In a pipe crawler's brace, a lead screw draws a carriage toward this block, which holds the screw's driven end. The screw's axis lies 36 mm above the deck and is the datum. Two angular contact bearings, 12 × 28 × 8, sit side by side on the screw and go in from the rear, where a flat cap shuts them in. The screw pulls forward with 1,000 N, 1,400 at peak. Two 12 mm guide rods start from the front face, 25 mm either side of the axis and 20 below it, and must stay parallel to the screw. The carriage stops against the front face, 24 mm ahead of the rear one. The deck offers 6.6 mm holes at ±10 and 4 mm dowel holes at ±27, all midway between those faces; the dowel holes are reamed in deck and block together, once the guide runs free. Ten are needed a year.

The bearings, the rods and the deck face have to agree with one another, so I mill the block from solid aluminium 6061-T6, with the foot as reference.

The bearing bore is 28 mm and 16 deep, the width of the pair. Beyond it the hole narrows to 23 mm. The screw pulls forward, so its thrust goes into that 8 mm thick shoulder and not into the cap. Four M4 threads in the rear face hold the cap.

The rods sit in blind 12 mm seats, 8 deep, in the front face.

At 1,400 N and 36 mm height the block tries to tip about its front edge with 50 Nm. The two M6 screws stand 12 mm from that edge and take 2,100 N each, in threads 12 mm deep. Two 4 mm dowels keep the block square to the guide. The foot is 70 mm wide; above the rods the sides slope inward.

CAD program (CadQuery, mm):

```python
"""Thrust block. The origin lies on the screw's axis, in the rear face; x runs across, y up from the deck and z forward, so UP points forward here and AFT down to the deck."""

import cadquery as cq

AFT = (0, -1, 0)
UP = (0, 0, 1)
DOWN = (0, 0, -1)
ORIGIN = (0, 0, 0)
PITCH = {3: 0.5, 4: 0.7, 5: 0.8, 6: 1, 8: 1.25, 12: 1.75}
PRESS = 0.02
DECK_UNDER = 193
DECK_T = 6
DECK_TOP = DECK_UNDER + DECK_T
BRACE_Y = 96
BRACE_Z = 235
ROD_X, ROD_Z, ROD_SEAT, THRUST_DOWEL_X = 25, -20, 8, 27  # from the lead screw
BRACE_MOTOR_Y = 215
THRUST_Y = 258
THRUST_T = 24
BRACE_FEET = {"pivot": (30, BRACE_Y, 6), "motor": (20, BRACE_MOTOR_Y + 5, 5), "thrust": (10, THRUST_Y + THRUST_T / 2, 6)}  # x, y, thread
THRUST_SCREWS = 13.5


def corners(x, y):
    return [(-x, -y), (x, -y), (x, y), (-x, y)]


def level(spots, z):
    return [(x, y, z) for x, y in spots]


def bore(spots, way, *wall):
    """The cutters for a round hole at each spot of a face that looks along way; wall is (diameter, depth) from the mouth down."""
    profile = [(0, -wall[0][1]), *((d / 2, -z) for d, z in wall)]
    if wall[-1][0]:
        profile.append((0, -wall[-1][1]))
    cutter = cq.Workplane("XZ").polyline(profile).close().revolve(360, (0, 0, 0), (0, 1, 0)).val()
    places = [cq.Location(cq.Plane(origin=spot, normal=way)) for spot in spots]
    return cq.Workplane(obj=cq.Compound.makeCompound([cutter.moved(place) for place in places]))


def seat(spots, way, d, depth, lead=0.5):
    return bore(spots, way, (d + 2 * lead, 0), (d, lead), (d, depth))


def tap(spots, way, size, depth):
    """A blind thread, drilled three pitches deeper, with the drill's point."""
    core, floor = size - PITCH[size], depth + 3 * PITCH[size]
    return bore(spots, way, (size, 0), (size, depth), (core, depth), (core, floor), (0, floor + 0.3 * core))


def dowel_hole(spots, way, d, depth):
    """Blind, reamed for a press fit."""
    pilot = d - 0.2
    return bore(spots, way, (d - PRESS, 0), (d - PRESS, depth), (pilot, depth), (pilot, depth + 1), (0, depth + 1 + 0.3 * pilot))


STAND = DECK_TOP - BRACE_Z

x, _, size = BRACE_FEET["thrust"]
block = (
    cq.Workplane("XY")
    .polyline([(35, STAND), (35, -10), (20, 20), (-20, 20), (-35, -10), (-35, STAND)])
    .close()
    .extrude(THRUST_T)
    .edges("|Z and (not (<Y or >Y))")
    .fillet(6)
    .edges("|Z and >Y")
    .fillet(4)
    .edges("|Z and <Y")
    .fillet(1)
    .cut(bore([ORIGIN], DOWN, (29, 0), (28, 0.5), (28, 16), (23, 16), (23, THRUST_T)))
    .cut(tap(level(corners(THRUST_SCREWS, THRUST_SCREWS), 0), DOWN, 4, 8.5))
    .cut(seat([(s * ROD_X, ROD_Z, THRUST_T) for s in (-1, 1)], UP, 12, ROD_SEAT))
    .cut(tap([(s * x, STAND, THRUST_T / 2) for s in (-1, 1)], AFT, size, 12))
    .cut(dowel_hole([(s * THRUST_DOWEL_X, STAND, THRUST_T / 2) for s in (-1, 1)], AFT, 4, 6))
)

result = block
```
